By turning this screw the user raises or lowers a sliding head on a fixed column. The head must stay where it is left. Datum: the screw's lower face, z 0, which rests on a thrust washer.

- Below: a recess 20.2 in diameter, whose rim is at z 6. A fork 4 thick with a 12.5 slot slides in from the side on that rim and keeps the screw down; its screw heads reach z 12.2.
- Nut: bronze, Tr20x4, 25 long; its lower end travels from z 14 to z 74.
- Handwheel: seats on a shoulder at z 108; bore 12, 24 deep, with a set screw at z 117.
- Load 40 N down; 4 mm a turn.
- Greased twice a year; 60 pieces a year.

First, will it hold by itself? Tr20x4 has a lead angle of atan(4 / (π x 18)) = 4°, so friction above about 0.07 locks it. Greased bronze on steel should stay above that. 40 N is no load for a 15.5 mm core.

I turn it from C45 and blacken it. Nothing is larger than 20 mm, so it comes from 20 mm bar. The collar is 5.7 high under a rim at 6, which leaves 0.3 mm of float beneath the fork. A 12 mm neck runs up to z 15 and clears the fork and its screw heads.

The thread runs from z 15 to the wheel's shoulder at z 108, with 2.5 mm chamfers at both ends. Above it an 11.97 mm journal, 22 long, takes the wheel. It is thinner than the thread's core, so the nut can be screwed on from the top. A flat, 5 mm from the axis, takes the set screw.

The part in FreeCAD (millimetres):

```python
"""Height screw."""

import math
import FreeCAD as App
import Part
from FreeCAD import Vector

SCREW_D, LEAD, FLANK_ANGLE, THREAD_DEPTH, FLANK_PLAY, THREAD_CHAMFER = 20, 4, 30, 2.25, 0.2, 2.5  # Tr20x4, ISO 2904
SCREW_Z = 237
SCREW_COLLAR = 6
SCREW_NECK_D = 12
SCREW_THREAD_Z = 15
SCREW_GROOVE_Z = SCREW_THREAD_Z - LEAD // 2  # where the groove's first turn starts, on +x
END_FLOAT = 0.3
WHEEL_Z = 345
WHEEL_BORE = 12
WHEEL_BORE_L = 24
WHEEL_FLAT = 5
WHEEL_FLAT_Z = 3


def outline(points):
    points = [Vector(x, 0, z) for x, z in points]
    return Part.Face(Part.makePolygon(points + points[:1]))


def turned(points):
    """Revolves an outline of (radius, z) about z."""
    return outline(points).revolve(Vector(0, 0, 0), Vector(0, 0, 1), 360)


def helix(radius, z):
    """One turn, starting on +x."""
    return Part.makeHelix(LEAD, LEAD, radius).translated(Vector(0, 0, z)).Edges[0].Curve


def thread_groove(root, mouth, turns):
    """A trapezoidal groove between two radii, with a turn from each z; screw and nut each give half of the flank play."""
    pitch_r = (SCREW_D - LEAD / 2) / 2
    lean = math.copysign(math.tan(math.radians(FLANK_ANGLE / 2)), mouth - root)
    at_root, at_mouth = ((LEAD + FLANK_PLAY) / 4 + (r - pitch_r) * lean for r in (root, mouth))
    corners = [(root, -at_root), (mouth, -at_mouth), (mouth, at_mouth), (root, at_root)]
    faces = [outline([(r, z + dz) for r, dz in corners]) for z in (turns[0], turns[-1] + LEAD)]
    for z in turns:
        curves = [helix(r, z + dz) for r, dz in corners]
        for i in range(4):
            faces.append(curves[i - 1].makeRuledSurface(curves[i]).toShape())
    return Part.Solid(Part.Shell(faces))


def make_screw_blank():
    """Collar, neck, plain shank and the handwheel's journal with its flat."""
    radius, neck, shoulder = SCREW_D / 2, SCREW_NECK_D / 2, WHEEL_Z - SCREW_Z
    journal, top, collar = (WHEEL_BORE - 0.03) / 2, shoulder + WHEEL_BORE_L - 2, SCREW_COLLAR - END_FLOAT
    blank = turned([(0, 0), (radius - 0.5, 0), (radius, 0.5), (radius, collar), (neck, collar), (neck, SCREW_THREAD_Z), (radius - THREAD_CHAMFER, SCREW_THREAD_Z),
                    (radius, SCREW_THREAD_Z + THREAD_CHAMFER), (radius, shoulder - THREAD_CHAMFER), (radius - THREAD_CHAMFER, shoulder), (journal, shoulder),
                    (journal, top - 0.5), (journal - 0.5, top), (0, top)])
    flat_z = shoulder + WHEEL_FLAT_Z
    flat = Part.makeBox(radius - WHEEL_FLAT, WHEEL_BORE, top - flat_z, Vector(WHEEL_FLAT, -WHEEL_BORE / 2, flat_z))
    return blank.cut(flat)


turns = range(SCREW_GROOVE_Z, WHEEL_Z - SCREW_Z + 2, LEAD)
groove = thread_groove(SCREW_D / 2 - THREAD_DEPTH, SCREW_D / 2 + 0.5, turns)

result = make_screw_blank().cut(groove)
Part.show(result)
```
